The left side panel of a sweeping robot is a 3 mm formed ABS shell. This part joins its lower rear area to a steel lug on the chassis.

Datum: the screw's axis at the lug's top face; x points outward, y to the rear, z up.
- Lug: 4 mm thick, 40 mm wide, ending at x = 14. An M6 screw with an 18 mm washer under its head comes up through its 11 mm hole, which leaves 2.5 mm of play each way for setting the panel, and stands out 8.4 mm.
- Panel: its inner face is at about x = 43, nearly upright and slightly curved.
- Wheel: 250 mm diameter, axle at y = 162, z = -17, outer face at x = 2.
- Load: 50 N in any direction, from the panel's weight and shocks.
- The panel comes off for service, so the thread must last.
- Outdoors; 60 a year.

The panel is too thin to hold a thread, so the foot is bonded to it and screwed to the lug. Its outer face is shaped to the panel's curve. At 60 a year, printing in PA12 gives that face without a tool.

A pad of 60 × 60 mm spreads the load over the ABS. It starts at x = 28, which is 14 mm clear of the lug's end, so it can reach 20 mm below the lug's top as well as 40 above. From it an arm 24 mm wide and 18 high runs in over the screw. Its rear side, at y = 12, stays 25 mm ahead of the tyre.

From the panel to the screw, 50 N × 43 mm bends the arm to about 2 MPa where the insert's hole weakens it; PA12 bears about 45. A brass M6 insert, 9 mm long, sits in a 13 mm deep hole and takes repeated screwing, if the torque is limited. The lug's 11 mm hole is wider than the insert, so only the plastic holds it against the screw's pull. The 10 N m usual for M6 in steel would pull with about 8 kN and draw it out. Tighten to 2 N m: that gives about 1.7 kN, and friction still holds the panel's 50 N.

The part in build123d (millimetres):

```python
"""Left rear foot, drawn in the robot's coordinates: the brief's datum lies at x = 308, y = 638, z = 142."""

import functools
import math
from bisect import bisect
from build123d import *

DOWN = (Align.CENTER, Align.CENTER, Align.MAX)
SKIN = [
    (0, -120, 1090, 292, 500, 2.3, 4.5),
    (160, -72, 1090, 294, 465, 2.6, 4.5),
    (215, -38, 1090, 294, 452, 2.8, 4.5),
    (270, 6, 1088, 292, 448, 3.0, 4.5),
    (400, 114, 1076, 272, 485, 3.1, 4.2),
    (560, 285, 1030, 248, 580, 3.1, 3.4),
    (670, 418, 952, 229, 640, 2.7, 2.9),
    (790, 590, 822, 166, 700, 2.1, 2.4),
]
SHOULDER = [(-150, 180), (100, 375), (350, 535), (600, 612), (800, 575), (1150, 435)]  # y and height of the line under which the flanks swell
SHOULDER_OUT, SHOULDER_BLEND = 60, 130
SKIN_LEVELS, SKIN_STEP = 30, 6
WALL = 3
BOND = 0.1
TAPE_T = 3
DECK_Z = 745
DECK_LIP = 8


def between(rows, at):
    """A row on the smooth curves through the rows of a table."""
    k = min(max(bisect([r[0] for r in rows], at), 1), len(rows) - 1)
    before, a, b, after = rows[max(k - 2, 0)], rows[k - 1], rows[k], rows[min(k + 1, len(rows) - 1)]
    step = b[0] - a[0]
    t = (at - a[0]) / step
    return [
        (1 + 2 * t) * (1 - t) ** 2 * a[i] + t * t * (3 - 2 * t) * b[i]
        + step * t * (1 - t) * ((1 - t) * (b[i] - before[i]) / (b[0] - before[0]) - t * (after[i] - a[i]) / (after[0] - a[0]))
        for i in range(1, len(a))
    ]


def skin_point(turn, z):
    """The skin at height z, so many degrees round from the nose."""
    nose, tail, half, widest, front, rear = between(SKIN, z)
    c, s = math.cos(math.radians(turn)), math.sin(math.radians(turn))
    full, reach = (front, widest - nose) if c > 0 else (rear, tail - widest)
    r = (abs(c) ** full + abs(s) ** full) ** (-1 / full)
    y = widest - reach * r * c
    under = min(max((between(SHOULDER, y)[0] - z) / SHOULDER_BLEND, 0), 1)
    return Vector((half + SHOULDER_OUT * under * under * (3 - 2 * under)) * r * s, y, z)


def skin_normal(turn, z):
    return (skin_point(turn + 1, z) - skin_point(turn - 1, z)).cross(skin_point(turn, z + 5) - skin_point(turn, z - 5)).normalized()


def skin_at(turn, z, out):
    """The same on the surface that stands off the skin by out."""
    n = skin_normal(turn, z)
    return skin_point(turn, z) + Vector(n.X, n.Y, 0) * (out / (1 - n.Z * n.Z))


def skin_outline(z, out):
    turns = range(90, 450, SKIN_STEP)
    return Wire([Edge.make_spline([skin_at(t, z, out) for t in turns], periodic=True, parameters=[*range(len(turns) + 1)])])


@functools.cache
def skin(out):
    """The whole body as one solid, grown by out."""
    return Solid.make_loft([skin_outline(SKIN[-1][0] * k / SKIN_LEVELS, out) for k in range(SKIN_LEVELS + 1)])


def block(x0, x1, y0, y1, z0, z1):
    return Solid.make_box(x1 - x0, y1 - y0, z1 - z0, Plane((x0, y0, z0)))


INSERT_L = {5: 7, 6: 9}
X, Y, Z = Vector(1, 0, 0), Vector(0, 1, 0), Vector(0, 0, 1)


def at(spot, z_dir=Z, x_dir=None):
    """A place whose z axis points along z_dir."""
    z_dir = Vector(z_dir)
    return Plane(spot, x_dir or (Y if abs(z_dir.X) > 0.9 else X), z_dir).location


PLATE_IN, PLATE_T = 230, 4
PLATE_OUT = PLATE_IN + PLATE_T
OUTRIGGER_HOLE = 74
OUTRIGGER_Z = 138
OUTRIGGER_YS = (308, 638)


def deck_outline(out):
    return Face(Pos(0, 0, -DECK_Z) * skin_outline(DECK_Z, out))


def bracket(blocks, seats, d, out=-WALL - BOND):
    """Blocks shaped to the inside of a panel, with holes for heat-set inserts. They are bonded in the panel's trimming jig"""
    with BuildPart() as piece:
        add(blocks)
        add(skin(out), mode=Mode.INTERSECT)
        if d == 5:  # not for this foot: M5 brackets under the robot's top cover leave room for its seal
            extrude(Pos(0, 0, DECK_Z) * (deck_outline(3 * DECK_LIP) - deck_outline(-WALL - 2)), amount=TAPE_T + 0.5, dir=-Z, mode=Mode.SUBTRACT)
        with Locations(seats):
            Cylinder((d + 1) / 2, INSERT_L[d] + 4, align=DOWN, mode=Mode.SUBTRACT)
    return piece.part


FOOT_Z = OUTRIGGER_Z + PLATE_T
FOOT_X = PLATE_OUT + OUTRIGGER_HOLE
y = OUTRIGGER_YS[1]

pad = block(FOOT_X + 28, 400, y - 30, y + 30, FOOT_Z - 20, FOOT_Z + 40)

result = bracket([block(FOOT_X - 10, 400, y - 12, y + 12, FOOT_Z, FOOT_Z + 18), pad], [at((FOOT_X, y, FOOT_Z), -Z)], 6)
```
